- The hand wheel that tightens the camera screw under a jib's camera platform.
- Datum: the screw's axis and the outer face of the steel hub that turns it. Up means away from the platform, which is down in use.
- Hub: 30 mm across, with a spigot of 11.97 mm standing 2.8 mm out of the face. The screw's M6 end comes through the spigot and stands 3 mm out of the face. Three M3 threads, 4 mm deep, evenly spaced on an 11 mm radius.
- The platform's surface lies 1.5 mm below the hub's face.
- The screw slides along the platform past a post. There the room is 30.5 mm from the axis and 8.5 mm up from the hub's face.
- Bare or gloved fingers turn it with about 2 N m.
- It sits at the far end of the arm, so every gram counts.
- Make 1,000 a year.

Fingers want a large rim, and the post allows a radius of 30.5 mm. A diameter of 59 mm passes it with 1 mm to spare and brings 2 N m down to 68 N at the rim. The height is 7 mm, which leaves 1.5 mm under the post's overhang.

The knob is turned from 6061-T6 bar and black anodised. A 12 mm recess, 3.5 mm deep, centres it on the hub's spigot. At 3 mm its floor would just touch the screw's end, and a slightly long screw would hold the knob off the hub: the recess leaves 0.5 mm over it. Three countersunk M3 screws carry the torque, with their heads sunk so that nothing catches on the post.

A ring-shaped pocket underneath, from 30 to 54 mm across and 4.5 mm deep, takes out about 19 g. It leaves a 2.5 mm top and a 2.5 mm rim, or 2 mm under the grooves of the knurl, while the middle stays full height where it rests on the hub. All outer edges have a 0.6 mm chamfer for the fingers.

A smooth rim would give too little grip. With gloves, at a friction of 0.3, a pinch of 70 N from each side gives 2 x 70 x 0.3 = 42 N at the rim, or 1.2 N m of the 2 needed. So the rim has a straight knurl of 1 mm pitch and 0.45 mm depth, cut and not rolled, so that the diameter stays 59 mm. Its lands are only 0.1 mm wide, and a glove sinks in between them. The grooves' flanks stand at 45 degrees, where the same friction holds (1 + 0.3) / (1 - 0.3) = 1.86 times the force on them. With only an eighth of the pinch on the flanks that face the turn, the rim takes 140 x (0.125 x 1.86 + 0.875 x 0.3) = 69 N, and 68 are needed.

CAD program (FreeCAD, mm):

```python
"""Camera knob. z = 0 is the hub's outer face, and z points away from the platform: down in use."""

import math
import FreeCAD as App
import Part
from FreeCAD import Vector

CLEAR = {3: 3.4, 4: 4.5, 5: 5.5, 6: 6.6, 8: 9}
CAMERA_HOLLOW = (54, 4.5)
HUB_D = 30
HUB_SPIGOT_D = 12
CAMERA_RECESS = 3.5  # the screw's end stands 3 mm out of the hub
CAMERA_KNOB_D = 59
CAMERA_KNOB_T = 7
KNURL_PITCH = 1
KNURL_DEPTH = 0.45
KNOB_SCREW_R = 11
KNOB_SCREW_ANGLES = (100, 220, 340)


def polar(r, angle, about=(0, 0)):
    return about[0] + r * math.cos(math.radians(angle)), about[1] + r * math.sin(math.radians(angle))


def turned(*outline):
    """Revolves a half section about z. A corner is (diameter, z), with a third number for a chamfer."""
    corners = [Vector(p[0] / 2, 0, p[1]) for p in outline]
    points = []
    for i, p in enumerate(outline):
        corner = corners[i]
        if len(p) == 3:
            for neighbour in (corners[i - 1], corners[(i + 1) % len(corners)]):
                points.append(corner + (neighbour - corner).normalize() * p[2])
        else:
            points.append(corner)
    half = Part.Face(Part.makePolygon(points + [points[0]]))
    return half.revolve(Vector(0, 0, 0), Vector(0, 0, 1), 360)


def countersunk(shape, d, depth, head, x, y, z):
    lead_in = (head - CLEAR[d]) / 2
    shape = shape.cut(Part.makeCylinder(CLEAR[d] / 2, depth, Vector(x, y, z - depth)))
    return shape.cut(Part.makeCone(CLEAR[d] / 2, head / 2, lead_in, Vector(x, y, z - lead_in)))


def hollow(shape, outside, inside, z, depth):
    """A ring-shaped pocket from z that saves weight."""
    base = Vector(0, 0, z)
    pocket = Part.makeCylinder(outside / 2, depth, base).cut(Part.makeCylinder(inside / 2, depth, base))
    return shape.cut(pocket)


def knurl(shape, d, height):
    """Cuts straight grooves of 90 degrees into a rim, and leaves narrow lands at its full diameter."""
    count = round(math.pi * d / KNURL_PITCH)
    points = [
        Vector(d / 2 - KNURL_DEPTH, 0, 0),
        Vector(d / 2, -KNURL_DEPTH, 0),
        Vector(d / 2 + KNURL_DEPTH, 0, 0),
        Vector(d / 2, KNURL_DEPTH, 0),
    ]
    groove = Part.Face(Part.makePolygon(points + [points[0]])).extrude(Vector(0, 0, height))
    grooves = [groove.rotated(Vector(0, 0, 0), Vector(0, 0, 1), (180 + 360 * i) / count) for i in range(count)]
    return shape.cut(grooves)


def camera_knob_blank():
    blank = turned((0, CAMERA_RECESS), (HUB_SPIGOT_D, CAMERA_RECESS), (HUB_SPIGOT_D, 0, 0.3), (CAMERA_KNOB_D, 0, 0.6), (CAMERA_KNOB_D, CAMERA_KNOB_T, 0.6), (0, CAMERA_KNOB_T))
    # the rim's seam lies in a groove of the knurl, so that it splits no land
    return blank.rotated(Vector(0, 0, 0), Vector(0, 0, 1), 0.5)


knob = camera_knob_blank()
knob = hollow(knob, CAMERA_HOLLOW[0], HUB_D, 0, CAMERA_HOLLOW[1])
for a in KNOB_SCREW_ANGLES:
    knob = countersunk(knob, 3, CAMERA_KNOB_T, 6, *polar(KNOB_SCREW_R, a), CAMERA_KNOB_T)
knob = knurl(knob, CAMERA_KNOB_D, CAMERA_KNOB_T)  # runs out in the rim's chamfers

result = knob
Part.show(result)
```
